- Turns a switch shaft's rotation into the up-and-down travel of an interlock slide.
- Shaft end: Ø11.92 with two flats 8.92 apart, in front of a Ø18 shoulder. The next part on the shaft begins 5 mm in front of that shoulder and keeps the crank on.
- Slide: 3 mm thick, its rear face 7 mm in front of the shoulder, with a cross slot for a Ø6 × 12 dowel pin.
- The shaft turns 60° to either side of the middle; the slide must move 26 mm each way. In the middle position the pin lies square to the shaft's flats.
- The slide weighs about 0.2 kg and is thrown over in about 35 ms, up to 8,000 times.
- Indoor, lightly greased; 2,000 a year.

The stroke fixes the radius: 26 / sin 60° = 30 mm. The space between shoulder and next part fixes the thickness at 5 mm. What remains is a small flat lever, which I laser-cut from mild steel.

The hole for the shaft is 12 mm with flats 9 mm apart, broached after cutting so that it fits closely and the slide follows the shaft without much play. The arm runs square to the flats. The hub has a 12 mm radius and so 6 mm of metal outside the round of the hole. The tip has 8 mm, which leaves 5 round the pin. The pin's hole is reamed to 5.98 mm for a press fit.

Getting the slide moving takes about 0.2 kg × 42 m/s² = 8 N, which is little. The jolt when the shaft stops is higher and I haven't worked it out, so pin seat and flats should be looked at in the life test.

CAD program (build123d, mm):

```python
"""Slide crank."""

from math import acos, atan2, cos, degrees, dist, radians, sin
from build123d import *

PIN_GRIP = 0.02  # holes that hold a dowel pin are reamed so much under its size
LEVER_T = 5
NOSE_D = 12
NOSE_FLATS = 9
SLIDE_CRANK_R = 30
SLIDE_PIN_D = 6


def polar(radius, angle, centre=(0, 0)):
    return centre[0] + radius * cos(radians(angle)), centre[1] + radius * sin(radians(angle))


def heading(start, end):
    return degrees(atan2(end[1] - start[1], end[0] - start[0]))


def lobe(hub_r, tip, tip_r):
    """A lever's outline: a hub at the origin and a round tip, joined by tangents."""
    way, flank = heading((0, 0), tip), degrees(acos((hub_r - tip_r) / dist((0, 0), tip)))
    hub = [polar(hub_r, way + a) for a in (flank, 180, -flank)]
    nose = [polar(tip_r, way + a, tip) for a in (-flank, 0, flank)]
    with BuildSketch() as flat:
        with BuildLine():
            ThreePointArc(*hub)
            Line(hub[2], nose[0])
            ThreePointArc(*nose)
            Line(nose[2], hub[0])
        make_face()
    return flat.sketch


def double_d(diameter, flats):
    with BuildSketch() as flat:
        Circle(diameter / 2)
        Rectangle(flats, diameter, mode=Mode.INTERSECT)
    return flat.sketch


def holes(*groups):
    """Round holes in a flat; each group is (diameter, places)."""
    with BuildSketch() as flat:
        for diameter, places in groups:
            with Locations(*places):
                Circle(diameter / 2)
    return flat.sketch


with BuildPart() as crank:
    with BuildSketch():
        add(lobe(12, (SLIDE_CRANK_R, 0), 8))
        add(double_d(NOSE_D, NOSE_FLATS), mode=Mode.SUBTRACT)
        add(holes((SLIDE_PIN_D - PIN_GRIP, [(SLIDE_CRANK_R, 0)])), mode=Mode.SUBTRACT)
    extrude(amount=LEVER_T)

result = crank.part
```
